Four suction cups hang from this plate, and the user slides each one between 25 and 43 mm from the centre. Datum: the centre axis and the top face, with angles from X. Arms point to 45, 135, 225 and 315°.

A manifold disc lies on top, with a 7.96 mm pilot and a 2.5 mm stop pin, both 2 mm long. The pin is on a 20 mm circle at 90°. M5 × 12 screws from below enter the disc on the same circle at 0 and 180°, 7.5 mm deep. For setting, the plate must swing 18° anticlockwise on the pilot, with these screws only slackened.

Air fittings pass 0.2 mm above the arms. Tube loops limit the tips to 52 mm from the axis.

Cup holders are 7.94 mm square, with tops 7.5 mm below the datum. M5 × 8 screws from above (heads 8.5 × 5 mm) enter them 5.5 mm. The holders must not turn when these are tightened.

Worst load, sideways at one cup's lips, 31 mm down: 35 N with the cup 43 mm out, 60 N at 25 mm. Keep it light; 500 a year.

With fittings 0.2 mm overhead, the holder screws must lie flush. Each arm therefore has a recess 10 mm wide and 5 mm deep, then a 5.3 mm through slot whose ends stop the travel. A groove below, 8.1 mm wide and 2.5 mm deep, keys the holder's square to about 1°. With the 2.5 mm web between them, the plate is 10 mm thick.

I mill it from 6061-T6 in two settings. With the arms on the diagonals, the 100 mm span fits a block about 81 mm square.

Arms are 12 mm wide. They are loaded most with the cup 43 mm out, where 35 N puts a couple of 91 N on the rails beside the slot: 91 × 20 / 19.7 mm³ = 92 MPa. Side bending adds about 53 MPa, against a yield near 275 MPa.

The swing needs curved slots for the two M5 screws, with their heads sunk 5.5 mm from below. A 2.7 mm curved groove on top meets the stop pin at 0 and 18°.

The model, in CadQuery:

```python
"""Cross plate. Its underside lies at z = 0, so the top face, the brief's datum, is at z = 10."""

from math import cos, degrees, hypot, radians, sin
import cadquery as cq

M5 = 5
M5_CLEAR = 5.3
DOWEL_D = 2.5
PIN_SLIP = 2.7  # width of the dowel's milled groove; its play takes up the error between pilot and dowel
EDGE, LEAD_IN = 0.5, 0.3
BORE_D = 8  # H7, turns on the manifold's 7.96 mm pilot
FIXING_CIRCLE, FIXING_ANGLES, STOP_ANGLE = 20, (135, 315), 45  # plate screws and stop dowel, from the first arm, midway between arms
CROSS_ARMS = (45, 135, 225, 315)
SPAN, ARM_W, PLATE_H = 100, 12, 10
CROSS_PAD = (27, 27)
CORNER_R, ROOT_R = 2.5, 2.5
SLOT_OUT = 43
SLOT_IN, RECESS_IN = 25, 19  # inner ends of the holder's travel and of the recess
RECESS_W, RECESS_DEPTH = 10, 5
SCREW_PLAY = (M5_CLEAR - M5) / 2
RECESS = (RECESS_W, RECESS_DEPTH, RECESS_IN, SLOT_OUT)  # width, depth, centres of its ends
THROUGH_SLOT = (M5_CLEAR, PLATE_H, SLOT_IN + SCREW_PLAY, SLOT_OUT - SCREW_PLAY)
GUIDE_W, GUIDE_DEPTH, GUIDE_R, GUIDE_OVERRUN = 8.1, 2.5, 1.5, 5.5  # groove in the underside that keys the holder's square
GUIDE_X, GUIDE_L = (SLOT_IN + SLOT_OUT) / 2, SLOT_OUT - SLOT_IN + 2 * GUIDE_OVERRUN
SWING = 18
FIXING_W, FIXING_DEPTH, STOP_DEPTH = 9, 5.5, 2.5  # curved recesses from below for the screws' heads, and the dowel's groove on top
STOP_PLAY = degrees((PIN_SLIP - DOWEL_D) / FIXING_CIRCLE)  # the groove is so much shorter at each end, and stops the swing


def rounded_block(length, width, height, radius, angle, x=0):
    """A block with rounded corners, standing on z = 0, x out from the centre in the direction of angle."""
    return (
        cq.Workplane("XY")
        .box(length, width, height, centered=(True, True, False))
        .edges("|Z")
        .fillet(radius)
        .translate((x, 0, 0))
        .rotate((0, 0, 0), (0, 0, 1), angle)
    )


def plate_blank(arms, pad):
    blank = rounded_block(*pad, PLATE_H, CORNER_R, arms[0])
    for a in arms[:len(arms) // 2]:
        blank = blank.union(rounded_block(SPAN, ARM_W, PLATE_H, CORNER_R, a))
    # The roots are the upright edges nearest the centre
    root_reach = hypot(pad[0] / 2, ARM_W / 2) + 0.1
    return (
        blank.edges("|Z")
        .filter(lambda e: hypot(e.Center().x, e.Center().y) < root_reach)
        .fillet(ROOT_R)
    )


def swing_slot(angle, width, inset=0):
    """The curved slot in which a screw or dowel at that angle travels while the plate swings."""
    start, end = angle - SWING + inset, angle - inset
    middle = (start + end) / 2
    inner, outer = (FIXING_CIRCLE - width) / 2, (FIXING_CIRCLE + width) / 2

    def polar(r, a):
        return r * cos(radians(a)), r * sin(radians(a))

    return (
        cq.Workplane("XY")
        .moveTo(*polar(outer, start))
        .threePointArc(polar(outer, middle), polar(outer, end))
        .tangentArcPoint(polar(inner, end), relative=False)
        .threePointArc(polar(inner, middle), polar(inner, start))
        .tangentArcPoint(polar(outer, start), relative=False)
        .close()
    )


def break_openings(plate, side):
    """Chamfer the edges of all openings in the plate's face on that side."""
    face = plate.faces(side).val()
    edges = [e for wire in face.innerWires() for e in wire.Edges()]
    return plate.newObject(edges).chamfer(LEAD_IN)


arms = CROSS_ARMS
pad = CROSS_PAD

arm_plate = plate_blank(arms, pad)

# The grooves that key the holders, with their lead-in
for a in arms:
    arm_plate = arm_plate.cut(rounded_block(GUIDE_L, GUIDE_W, GUIDE_DEPTH, GUIDE_R, a, GUIDE_X))
arm_plate = break_openings(arm_plate, "<Z")

# Seats for the manifold's stop dowel and pilot
stop_groove = swing_slot(arms[0] + STOP_ANGLE, PIN_SLIP, STOP_PLAY).extrude(STOP_DEPTH)
arm_plate = arm_plate.cut(stop_groove.translate((0, 0, PLATE_H - STOP_DEPTH)))
arm_plate = break_openings(arm_plate, ">Z")
arm_plate = (
    arm_plate.faces(">Z")
    .workplane(origin=(0, 0, PLATE_H))
    .cskHole(BORE_D, BORE_D + 2 * EDGE, 90)
)

# Stepped slots: the recess takes the holder screw's head flush
for width, depth, inner, outer in (RECESS, THROUGH_SLOT):
    slots = (
        cq.Workplane("XY", origin=(0, 0, PLATE_H))
        .polarArray((inner + outer) / 2, arms[0], 360, len(arms))
        .slot2D(outer - inner + width, width)
        .extrude(-depth)
    )
    arm_plate = arm_plate.cut(slots)

# Stepped curved slots for the plate screws
for a in FIXING_ANGLES:
    for width, depth in ((FIXING_W, FIXING_DEPTH), (M5_CLEAR, PLATE_H)):
        arm_plate = arm_plate.cut(swing_slot(arms[0] + a, width).extrude(depth))

result = arm_plate
```
